A grab's jaws are moved by a cylinder of 60 mm bore at 300 bar. Its piston has these neighbours:

- Rod end: M24 × 2 over the first 30 mm, then a 25.95 mm pilot up to 44 mm, then a shoulder, flat out to 33 mm and tapering from there to the full 35 mm.
- Base of the cylinder: a flat face that stops the piston when the jaws are open. A 7 mm oil port enters the barrel wall 11 mm from that face and must not be shut off.
- Seal 60 × 52 × 6 mm, polyurethane, working both ways.
- Two split guide bands, 60 × 56 × 5.8 mm.
- O-ring 25.6 × 2 mm against the rod.

Oil pushes with 85 kN one way and 56 kN the other. The joint must stay tight under shocks and still come apart for service. The yearly number is 150.

The piston is turned from C45 in two chuckings: the hub first, then everything that must run true to the rod, in one hold.

It is 46 mm long and screws onto the rod's thread until it meets the shoulder. Its 26 mm pilot bore centres it, since a thread alone doesn't. The thrust goes through the shoulder: oil outside the pilot gives 69 kN, about 246 MPa of contact pressure on a ring from 27 to 33 mm. An M8 set screw through the hub locks the thread.

The hub is 44 mm in diameter and 14 mm long. When it rests on the base, 8 mm of space stays open round it at the port.

The body is 59.7 mm, so the gap behind the seal is 0.15 mm. The seal sits between the two guide bands, which keep steel off the honed bore. The O-ring's groove lies in the pilot bore, where the rod is smooth.

The model, in CadQuery:

```python
"""Piston. z = 0 is the hub's face, which rests on the cylinder's base; z = 46 meets the rod's shoulder, so the rod's end lies at z = 2."""

import cadquery as cq

BORE = 60
PISTON_L = 46
PISTON_HUB = 14
PISTON_HUB_D = 44
ROD_THREAD = 24
ROD_THREAD_L = 30
ROD_PILOT = 26
PISTON_SEAL, GUIDE_BANDS, PISTON_O_RING = (52, 27, 6), [(56, 17, 6), (56, 37, 6)], (29.2, 38, 2.65)  # grooves: diameter, from, width
PISTON_D = 59.7

# diameter, z
PISTON_OUT = [
    (PISTON_HUB_D - 2, 0),
    (PISTON_HUB_D, 1),
    (PISTON_HUB_D, PISTON_HUB),
    (PISTON_D - 1, PISTON_HUB),
    (PISTON_D, PISTON_HUB + 0.5),
    (PISTON_D, PISTON_L - 0.5),
    (PISTON_D - 1, PISTON_L),
]
PISTON_IN = [(ROD_THREAD, 0), (ROD_THREAD, ROD_THREAD_L), (ROD_PILOT, ROD_THREAD_L), (ROD_PILOT, PISTON_L - 0.5), (ROD_PILOT + 1, PISTON_L)]
PISTON_LOCK = 8  # thread of the lock screw, through one side of the hub


def band(d0, d1, z, width):
    return cq.Workplane("XY", origin=(0, 0, z)).circle(max(d0, d1) / 2).circle(min(d0, d1) / 2).extrude(width)


piston = (
    cq.Workplane("XZ")
    .polyline([(d / 2, z) for d, z in PISTON_OUT + PISTON_IN[::-1]])
    .close()
    .revolve(360, (0, 0, 0), (0, 1, 0))
)

for d, z, width in [PISTON_SEAL, *GUIDE_BANDS]:
    piston = piston.cut(band(d, BORE, z, width))

d, z, width = PISTON_O_RING
piston = piston.cut(band(d, ROD_THREAD, z, width))

lock = cq.Workplane("YZ", origin=(0, 0, PISTON_HUB / 2)).circle(PISTON_LOCK / 2).extrude(BORE / 2)

result = piston.cut(lock)
```
